Spilled alcohol or wax must not run into the bearings of a slowly turning upright shaft, and this cover closes the top of their hub. The hub's flange is 92 mm across with a 0.5 mm chamfer, and has a 42 mm bearing seat in its middle; the bearing's face lies 1 mm below the flange. The shaft, 25.4 mm across, passes up through the centre. A rubber V-ring on the shaft turns with it, and its lip rubs on the cover's top at about 33 mm diameter. Three M5 screws on a 70 mm circle, with sealing washers 10 mm across, hold the hub down and may pass through the cover. Twenty are needed a year.

A rubber lip needs a smooth face that doesn't rust. Cold-rolled 304 sheet already has one, so a flat laser-cut ring 1.5 mm thick does the job with no turning.

The outside is 91 mm, which is where the flange's flat ends and its chamfer begins. The bore is 27 mm: 0.8 mm clear of the shaft all round, yet well inside the 33 mm circle on which the lip runs. Being flat, the ring stays 1 mm above the bearing.

Three 5.5 mm holes let the hub's own screws clamp it, so it needs none of its own. Their sealing washers begin at 30 mm radius, more than 13 mm outside the lip. The ring is bedded on sealant, which closes the joint to the flange. After cutting it is deburred and passivated.

The part in OpenSCAD (millimetres):

```openscad
// Bearing cover. Bedded on the hub's flange with sealant.

$fn = 192;

CLEAR = 5.5;  // M5 clearance holes
EDGE = 0.5;
HUB_FLANGE = 92;
HUB_PCD = 70;
CAP_T = 1.5;  // a cover shuts the hub's top
CAP_BORE = 27;

module cover() {
    linear_extrude(CAP_T)
        difference() {
            circle(r = HUB_FLANGE / 2 - EDGE);
            circle(d = CAP_BORE);
            for (a = [60, 180, 300])
                rotate(a)
                    translate([HUB_PCD / 2, 0])
                        circle(d = CLEAR);
        }
}

cover();
```
